Closes the gears of a floating roller head and hangs that end of it in a robot.

Datum: the head's pivot axis and the gear case's rim. Sizes are (behind, above) the axis, then outward from the rim, in mm.
- Rim: 17 to 102.5 behind, -29.5 to 33.5 high, lower front bevelled.
- Screws, 2.2 x 9.5: (22, 13), (60, -24.5), (63, 28.5), (97.5, -24.5), (97.5, 15).
- Gear pins, 3 across: (37, -4.5), ending 6.0 out; (55.5, 9.8), ending 6.9 out.
- Bush 5 x 8 x 5 at (78.5, -6.5) for a shaft reaching 4.5 out.
- A loose gear at (38, -19.5), its face 5 inside the rim, must be kept in.
- Gears reach 4 out.
- Chassis wall 10.5 to 12.5 out: a 6.3 bore on the axis, and a 7 wide stop slot 49 behind.
- Chassis cross wall 13 to 15 behind, as high as the axis: a notch 9 deep, open to 9.3 out, lets an arm through to the pivot.
- 43 N at each support in a carton drop.
- Dust and hair. 100,000 a year.

Pins, bush, screws and pivots all sit on one side plate, so one moulding can hold them in line. ABS is stiff and accurate enough for that.

- The cover is a tray 8 mm deep with 1.8 mm walls, which clears the gears by 2.2 mm.
- Blind seats of 3.06 mm take the pins' free ends, and a boss grips the bush.
- A peg 3.4 mm across reaches in past the rim and stops 0.08 mm from the loose gear.
- Five bosses sink the screw heads, so nothing catches in the narrow space beside the chassis.
- A hollow arm reaches forward to the pivot. There and 49 mm behind, a 6 mm stub stands on an 8.4 mm collar. Both are cored to 3.4 mm to avoid sinks. At 43 N, 1.6 mm from the stub's root, the stress is 69 / 19, or about 4 MPa.
- The outer edge is chamfered by 0.8 mm.

CAD program (CadQuery, mm):

```python
"""Gear cover, drawn where it sits in the robot: x = 0 is the robot's middle, z = 0 the floor.

The pivot axis lies at y = -27, z = 33, and the gear case's rim at x = -99.5; outward is -x, behind is +y.
"""

from math import acos, atan2, cos, degrees, dist, radians, sin
import cadquery as cq

DRAFT, LAND, LEAD = 0.6, 2.4, 0.4  # LEAD: the chamfer at the mouth of a seat
CASE_WALL = 1.8
CLOSE_BLEND = 0.7
PRESS_FIT = 0.08
SMALL = 2.2  # tapping screws
CLEAR = {SMALL: 2.5}
SPLIT = 33
BAY_X = 110
HEAD_WHEEL = (0.6, 50, -0.3)
HEAD_PINION = (0.6, 28, 0.3)
BRUSH_WHEEL, BEATER_WHEEL = (0.6, 66, -0.3), (0.6, 22, -0.3)


def centres(a, b):
    return a[0] * (a[1] + b[1]) / 2


HUB_SINK = 1.2  # of each cluster's hub, which makes room for its pin's boss
AXLE_BUSH = (5, 8, 5)
WELL_IN = 112
BEATER_AT = (11, 13.5)
BRUSH_AT = (51.5, 26.5)
HEAD_X = 107.5
GEAR_SEAM_X = -99.5
HEAD_Y = (-10, 75.5)
HEAD_Z = (3.5, 66.5)
IDLER_ANGLE = 94
HEAD_PIN_L, HEAD_PIN_FEET = 18, (-87.5, -88.4)  # in blind holes
HEAD_PLANES = (-94.5, -99, -103.5)
FLOAT_Y = -27
FLOAT_STOP_Y = 22
STUB_D = 6
HEAD_BEVEL = (12, 8.5)  # at the front of the gear case's foot
GEAR_SCREWS = [(70.5, 8.5), (70.5, 48), (33, 8.5), (-5, 46), (36, 61.5)]


def polar(radius, angle, centre=(0, 0)):
    return centre[0] + radius * cos(radians(angle)), centre[1] + radius * sin(radians(angle))


def bearing_of(a, b):
    return degrees(atan2(b[1] - a[1], b[0] - a[0]))


def discs(diameter, points, start, end, draft=DRAFT):
    """Round bodies along x, true to size at start; their sides lean in by the draft."""
    return (
        cq.Workplane("YZ", origin=(start, 0, 0))
        .pushPoints(points)
        .circle(diameter / 2)
        .extrude(end - start, taper=draft)
    )


def edges_at(x, longer=0):
    """Picks the edges that lie at one x."""
    return lambda edge: edge.Length() > longer and all(
        abs(edge.positionAt(share).x - x) < 0.01 for share in (0, 0.4, 1)
    )


def seat(diameter, at, floor, mouth):
    """A seat for a pin or a bush: a straight land at its floor, a drafted way to it, and a chamfer at its mouth."""
    land = floor + LAND
    return (
        discs(diameter, [at], floor, land, 0)
        .union(discs(diameter, [at], land, mouth, -DRAFT))
        .union(discs(diameter + 2 * LEAD, [at], mouth, mouth - LEAD - 0.1, 45))
    )


def apex(a, to_a, b, to_b):
    """The upper point that lies at two given distances from two centres."""
    span = dist(a, b)
    return polar(to_a, bearing_of(a, b) + degrees(acos((to_a ** 2 + span ** 2 - to_b ** 2) / (2 * to_a * span))), a)


IDLER_AT = polar(centres(HEAD_PINION, BEATER_WHEEL), IDLER_ANGLE, BEATER_AT)
CLUSTER_AT = apex(IDLER_AT, centres(HEAD_PINION, HEAD_WHEEL), BRUSH_AT, centres(HEAD_PINION, BRUSH_WHEEL))


def cheek_outline(foot):
    """A polygon; the third number rounds that corner."""
    (front, rear), top = HEAD_Y, HEAD_Z[1]
    corners = [
        (front, foot + HEAD_BEVEL[1], 4),
        (front + HEAD_BEVEL[0], foot, 4),
        (rear, foot, 3),
        (rear, top - 9, 6),
        (rear - 13, top, 6),
        (front, top, 15),
    ]
    sketch = cq.Sketch().polygon([c[:2] for c in corners + corners[:1]])
    for y, z, radius in corners:
        sketch = sketch.reset().vertices(cq.selectors.NearestToPointSelector((y, z, 0))).fillet(radius)
    return sketch.reset()


def float_arm(inset, root, start, end):
    """An arm that reaches forward from a cheek to the head's pivot."""
    radius = 5 - inset
    lean = acos((5 - 8) / (HEAD_Y[0] + 6 - FLOAT_Y))
    y, rise = FLOAT_Y + radius * cos(lean), radius * sin(lean)
    root_rise = (radius - (root - FLOAT_Y) * cos(lean)) / sin(lean)
    return (
        cq.Workplane("YZ", origin=(start, 0, 0))
        .moveTo(root, SPLIT + root_rise)
        .lineTo(y, SPLIT + rise)
        .threePointArc((FLOAT_Y - radius, SPLIT), (y, SPLIT - rise))
        .lineTo(root, SPLIT - root_rise)
        .close()
        .extrude(end - start, taper=DRAFT)
    )


GEAR_SCREW_SEAT, GEAR_BUSH_X = GEAR_SEAM_X - 3, HEAD_PLANES[1] - 0.3

inside, pins = CASE_WALL - HEAD_X, [IDLER_AT, CLUSTER_AT]

cover = (
    cq.Workplane("YZ", origin=(GEAR_SEAM_X, 0, 0))
    .placeSketch(cheek_outline(HEAD_Z[0]))
    .extrude(-HEAD_X - GEAR_SEAM_X, taper=DRAFT)
    .faces("<X").edges().chamfer(0.8)
)
cover = (
    cover.faces(">X").wires().toPending()
    .offset2D(-CASE_WALL)
    .cutBlind(inside - GEAR_SEAM_X, taper=DRAFT)
)
cover = cover.union(discs(7.2, GEAR_SCREWS, inside, GEAR_SEAM_X))
cover = cover.union(discs(11.6, [BRUSH_AT], inside, GEAR_BUSH_X))
cover = cover.edges().filter(edges_at(inside, longer=2.5)).fillet(CLOSE_BLEND)
cover = cover.cut(discs(4.7, GEAR_SCREWS, -HEAD_X, GEAR_SCREW_SEAT))
cover = cover.cut(discs(CLEAR[SMALL], GEAR_SCREWS, GEAR_SEAM_X, GEAR_SCREW_SEAT, 0))

for at, plane, foot in zip(pins, HEAD_PLANES[1:], HEAD_PIN_FEET):
    mouth = plane + HUB_SINK - 0.2
    cover = cover.union(discs(6.6, [at], inside, mouth))
    cover = cover.cut(seat(3.06, at, foot - HEAD_PIN_L - 0.2, mouth))

cover = cover.cut(seat(AXLE_BUSH[1] - PRESS_FIT, BRUSH_AT, GEAR_BUSH_X - AXLE_BUSH[2], GEAR_BUSH_X))
cover = cover.cut(discs(6, [BRUSH_AT], GEAR_BUSH_X - AXLE_BUSH[2], inside))
# keeps the beater's gear in
cover = cover.union(discs(3.4, [(BEATER_AT[0], BEATER_AT[1] - 4.6)], inside, HEAD_PLANES[0] - 0.08))

cover = cover.union(float_arm(0, HEAD_Y[0] + 1, GEAR_SEAM_X, 0.8 - HEAD_X))
cover = cover.cut(float_arm(CASE_WALL, HEAD_Y[0], GEAR_SEAM_X, 0.8 + inside))
cover = cover.edges().filter(edges_at(0.8 + inside)).fillet(CLOSE_BLEND)

# The head trails on the front stub and rests on the rear one, until carpet or a sill lifts it.
stubs = [(FLOAT_Y, SPLIT), (FLOAT_STOP_Y, SPLIT)]
cover = cover.union(discs(STUB_D + 2.4, stubs, 1 - HEAD_X, -HEAD_X - 1.9))
cover = cover.union(discs(STUB_D, stubs, -HEAD_X - 1.9, 0.2 - WELL_IN, 0))
cover = cover.cut(discs(3.4, stubs, inside + 1, -BAY_X - 0.2))

result = cover
```
